At the top of a robot's frame, something must hold the torso's covers in place. Datum: the plane of the two uprights' upper ends, and the body's vertical axis.

The uprights are 20 mm square, centred 50 to each side and 20 behind the axis, with M5 threads in their ends. A steel neck bracket lies on top of your part, held by the same two screws. Two more screws come up from below into the yoke, at ±62, 12 ahead; they need 3.3 mm holes.

All covers are fixed 11.7 below the datum: the chest panel at ±72, 78 ahead, with 2.9 mm thread-forming screws from inside; one side shell at each side, 112 out, on the axis; the rear cover at ±42, 80 behind. The last two kinds are screwed with M4 from outside, where no one can hold a nut. Expect hand pushes on the covers. We build 1,000 a year.

The covers pull from four directions and the frame offers two screws, so I fold a shallow pan from 2.28 aluminium sheet, cut by laser. It lies on the uprights' ends and is clamped under the neck bracket; head loads press through it into the uprights. Where the bracket reaches out past them the pan bends along with it, but the stiffer steel takes most of that.

Each side has a flange 22 deep, which stiffens the sheet and brings the holes down to the covers' level. The front flange is 162 wide with two plain 3.3 holes, since its screws come from inside. The side flanges, 44 wide, have one M4 clinch nut each and the rear one, 106 wide, has two, so those covers go on from outside with one tool.

In the flat there are two 5.5 holes for the uprights' screws, two of 3.3 for the yoke's, and a central slot of 84 x 40. The corners are cut away between the flanges, so all four bend freely.

The part in CadQuery (millimetres):

```python
"""Top rib."""

import math

import cadquery as cq

ALU = 2.28  # thickness of the sheet
BEND = 2.5  # inside radius of all bends
CLEAR = {2.2: 2.5, 2.9: 3.3, 3: 3.4, 4: 4.5, 5: 5.5, 6: 6.6, 8: 8.4}  # clearance holes
CLINCH = {3: (4.2, 6.3, 1.5), 4: (5.4, 7.9, 2), 5: (6.4, 8.7, 2)}  # clinch nuts: hole, body, height
SPINE_X = 50
SPINE_Y = 20
RIB_FRONT, RIB_SIDE, RIB_DROP, RIB_HOLE = -78, 112, 22, 14
TOP_RIB_REAR = 80
PANEL_SCREW_X, COVER_SCREW_X = 72, 42
PIVOT_Y = -12
YOKE_SCREW_X = 62


def mirrored(half):
    return [*half, *[(-x, y) for x, y in half[::-1]]]


DOWN = (0, 0, -1)
FRONT = (0, -1, 0)
BACK = (0, 1, 0)


def fold(corner, outward, along, t, width, height, holes, d):
    """A flange and its bend. corner: the middle of the sharp outer edge; holes (x, y) are measured from there, y along the flange."""
    r = BEND + t
    k = math.sqrt(0.5)
    bend = (
        cq.Workplane("YZ")
        .moveTo(0, -r)
        .threePointArc((r - r * k, -r + r * k), (r, 0))
        .lineTo(r, -t)
        .threePointArc((r - BEND * k, -r + BEND * k), (t, -r))
        .close()
        .extrude(width / 2, both=True)
    )
    leaf = (
        cq.Workplane("XY")
        .polyline([(-width / 2, r), (width / 2, r), (width / 2, height), (-width / 2, height)])
        .close()
        .extrude(-t)
        .edges("|Z and >Y")
        .fillet(3)
        .cut(cq.Workplane("XY").pushPoints(holes).circle(d / 2).extrude(-t))
    )
    plane = cq.Plane(origin=corner, xDir=cq.Vector(*along).cross(cq.Vector(*outward)), normal=outward)
    return cq.Workplane(obj=bend.union(leaf).val().moved(plane.location))


ALU_R = BEND + ALU
SPINES = [(-SPINE_X, SPINE_Y), (SPINE_X, SPINE_Y)]
NUT_ROOM = 22
FRONT_W, REAR_W = 2 * PANEL_SCREW_X + 18, 2 * COVER_SCREW_X + NUT_ROOM  # the flanges that carry the covers


def rib(rear):
    """A pan whose four flanges carry the chest panel, both torso shells and the rear cover."""
    side_w, nut = 44, CLINCH[4][0]
    outline = mirrored([
        (FRONT_W / 2, RIB_FRONT + ALU_R),
        (FRONT_W / 2, RIB_FRONT + 12),
        (RIB_SIDE - 12, -side_w / 2),
        (RIB_SIDE - ALU_R, -side_w / 2),
        (RIB_SIDE - ALU_R, side_w / 2),
        (RIB_SIDE - 12, side_w / 2),
        (80, 62),
        (REAR_W / 2, rear - 12),
        (REAR_W / 2, rear - ALU_R),
    ])
    pan = cq.Workplane("XY").polyline(outline).close().extrude(ALU)
    front_holes = [(s * PANEL_SCREW_X, RIB_HOLE) for s in (-1, 1)]
    rear_holes = [(s * COVER_SCREW_X, RIB_HOLE) for s in (-1, 1)]
    pan = pan.union(fold((0, RIB_FRONT, ALU), FRONT, DOWN, ALU, FRONT_W, RIB_DROP, front_holes, CLEAR[2.9]))
    pan = pan.union(fold((0, rear, ALU), BACK, DOWN, ALU, REAR_W, RIB_DROP, rear_holes, nut))
    for s in (-1, 1):
        pan = pan.union(fold((s * RIB_SIDE, 0, ALU), (s, 0, 0), DOWN, ALU, side_w, RIB_DROP, [(0, RIB_HOLE)], nut))
    return pan


yoke_screws = [(-YOKE_SCREW_X, PIVOT_Y), (YOKE_SCREW_X, PIVOT_Y)]

result = (
    rib(TOP_RIB_REAR)
    .cut(cq.Workplane("XY").pushPoints([(0, PIVOT_Y)]).slot2D(84, 40).extrude(ALU))
    .cut(cq.Workplane("XY").pushPoints(SPINES).circle(CLEAR[5] / 2).extrude(ALU))
    .cut(cq.Workplane("XY").pushPoints(yoke_screws).circle(CLEAR[2.9] / 2).extrude(ALU))
)
```
